The shoulder of our robot arm needs a hard stop that swings with the lower arm and meets a buffer at each end of travel. This note covers the piece that sticks out of the arm.

Measure from the floor of its socket in the arm casting. The socket is 40 mm in diameter, with an M12 thread 25 deep in the middle of its floor. Its mouth is slanted, so in the direction of the blow it supports the piece only up to 61. The buffers are 34 across with their middle at 93, and the lugs behind them reach from 74 to 112. A turning ring passes 31 from the socket's axis.

If the drive runs into the stop at full torque, the buffer is crushed and the piece takes 60 kN sideways at 93, from either side. It must be replaceable from the open end. It lives in a dusty, splashed cell. One per arm, 300 a year.

A plain round pin meets both buffers alike and needs no clocking. It is 112 long, so it covers the full width of the lugs, and 39.84 in diameter, to slide into the socket.

The blow acts 32 mm outside the support: 60 kN × 32 = 1.92 kN m. With a 13.5 hole through it, the section has a modulus of about 6,130 mm³, which gives 313 MPa. Structural steel S355 would be close to yield, so the pin is 42CrMo4.

One M12 × 100 screw through the middle holds it. The head sits 31 deep in a 20 mm counterbore, out of reach of the buffers, and 19 mm of thread engages. The counterbore begins at 81, outside the most heavily bent section.

The pin is turned from bar, with 1.5 chamfers at both ends, and painted only from 70 outward, past the longer side of the slanted mouth: a coat 0.08 thick would use up all 0.16 of play in the socket. The length below that stays bare and is greased against rust, and the screw's seat is masked too.

The part in build123d (millimetres):

```python
"""Stop pin."""

import math
from typing import NamedTuple
from build123d import *

UP = (0, 0, 1)
STOCK = 4  # on the faces of castings that are machined; where these meet the cast skin, the edge is broken 0.3 by hand before painting
PLAY = 0.04  # taken off a spigot
LEAD = 1  # chamfer at the mouth of a seat
STOP_PIN = (40, 112, 12, 22)


def facing(at, up, along=None):
    """The plane through a point that looks toward up."""
    return Plane(at, x_dir=along or ((0, 1, 0) if abs(Vector(up).X) > 0.9 else (1, 0, 0)), z_dir=up)


def placed(at, up, along=None):
    return facing(at, up, along).location


def outline(plane, points):
    """A polygon; a third number rounds that corner, or chamfers it if negative."""
    with BuildSketch(plane) as sketch:
        with BuildLine():
            Polyline(*[p[:2] for p in points], close=True)
        make_face()
        for p in points:
            if len(p) > 2:
                corner = sketch.vertices().sort_by_distance((p[0], p[1], 0))[0]
                fillet(corner, p[2]) if p[2] > 0 else chamfer(corner, -p[2])
    return sketch.sketch


def oblong(plane, at, length, width, radius=None, angle=0):
    """A rectangle with round corners; without a radius, a slot."""
    with BuildSketch(plane) as sketch:
        with Locations(at):
            if radius is None:
                SlotOverall(max(length, width), min(length, width), rotation=angle + 90 * (width > length))
            elif radius:
                RectangleRounded(length, width, radius, rotation=angle)
            else:
                Rectangle(length, width, rotation=angle)
    return sketch.sketch


def disc(plane, diameter, at=(0, 0)):
    with BuildSketch(plane) as sketch:
        with Locations(at):
            Circle(diameter / 2)
    return sketch.sketch


def prism(sketch, way, length, edge=0, mode=Mode.ADD):
    """Extrudes a sketch, and rounds the edges at both ends."""
    with BuildPart() as feature:
        extrude(sketch, amount=length, dir=way)
        if edge:
            ends = feature.faces().filter_by(Plane(origin=(0, 0, 0), z_dir=way))
            fillet([e for f in ends for e in f.edges()], edge)
    add(feature.part, mode=mode)


def barrel(at, way, diameter, length, edge=0, mode=Mode.ADD):
    prism(disc(facing(at, way), diameter), way, length, edge, mode)


def turned(profile, plane=Plane.XY, mode=Mode.ADD):
    """Revolves (radius, height) points about the plane's normal."""
    section = Plane(plane.origin, x_dir=plane.x_dir, z_dir=-plane.y_dir)
    revolve(outline(section, profile), axis=Axis(plane.origin, plane.z_dir), mode=mode)


class Facing(NamedTuple):
    """A round face that is milled flat; hole is what lies open in its middle."""
    name: str
    at: tuple
    up: tuple
    d: float
    hole: float = 0


class Pad(NamedTuple):
    """A raised pad that is milled flat, by passes along its length."""
    name: str
    at: tuple
    up: tuple
    along: tuple
    length: float
    width: float


class Seat(NamedTuple):
    """A round recess. hole: what lies open in its floor; fit: it is finished and has a lead-in; cored: the casting has it, less the stock."""
    name: str
    at: tuple
    up: tuple
    d: float
    depth: float
    hole: float = 0
    fit: bool = False
    cored: bool = True


class Holes(NamedTuple):
    """Like holes that run from their points against up. A counterbore (diameter, height) stands above the points."""
    name: str
    points: list
    up: tuple
    d: float
    depth: float
    pitch: float = 0
    through: bool = False
    sink: tuple = None
    ream: bool = False
    pointed: bool = False  # the counterbore is drilled, and ends in a cone
    centre: tuple = None  # of the circle on which dowel holes lie

    @property
    def drill(self):
        return round(self.d - self.pitch - self.ream * (0.2 if self.d < 13 else 0.5) + 0.01, 1)

    @property
    def drill_depth(self):
        return self.depth + math.ceil(2 * self.pitch)


def cutter(f):
    """The room that the tools sweep for one feature, standing on z = 0."""
    with BuildPart(mode=Mode.PRIVATE) as tool:
        if isinstance(f, Facing):
            barrel((0, 0, 0), UP, f.d + 4, STOCK + 1)
        elif isinstance(f, Pad):
            prism(oblong(Plane.XY, (0, 0), f.length + 4, f.width + 4, 0), UP, STOCK + 1)
        elif isinstance(f, Seat):
            r, mouth = f.d / 2, min(LEAD, f.depth / 8) * f.fit
            wall = [(r, -mouth), (r + mouth, 0), (r + mouth, 0.5)] if f.fit else [(r, STOCK + 1)]
            turned([(0, -f.depth), (r, -f.depth), *wall, (0, wall[-1][1])])
        else:
            r, core = f.d / 2, f.drill / 2
            top = [(0, f.sink[1]), (f.sink[0] / 2, f.sink[1]), (f.sink[0] / 2, 0), (r, -0.6 * (f.sink[0] / 2 - r) * f.pointed)] if f.sink else [(0, 1), (r, 1)]
            pilot = [(core, -f.depth), (core, -f.drill_depth)] if f.pitch else [(core, -f.depth)] * f.ream
            end = [(r, -f.depth - 1), (0, -f.depth - 1)] if f.through else [(r, -f.depth), *pilot, (0, -f.drill_depth - 0.6 * core)]
            turned(top + end)
    return tool.part


def machine(*features):
    """Takes away what the cutters take: faces and seats first, then the holes."""
    for f in features:
        if not isinstance(f, Holes):
            add(placed(f.at, f.up, f.along if isinstance(f, Pad) else None) * cutter(f), mode=Mode.SUBTRACT)
    holes = [Plane(p, z_dir=f.up).location * tool for f in features if isinstance(f, Holes) for tool in [cutter(f)] for p in f.points]
    if holes:
        add(holes, mode=Mode.SUBTRACT)


def turned_piece(profile, *features):
    with BuildPart() as piece:
        turned(profile)
        machine(*features)
    return piece.part


STOP_PIN_SEAT = 81  # of its screw
STOP_PIN_PROFILE = [(6.75, 0, -0.5), (STOP_PIN[0] / 2 - 2 * PLAY, 0, -1.5), (STOP_PIN[0] / 2 - 2 * PLAY, STOP_PIN[1], -1.5), (10, STOP_PIN[1], -0.5), (10, STOP_PIN_SEAT), (6.75, STOP_PIN_SEAT)]

result = turned_piece(STOP_PIN_PROFILE)
```
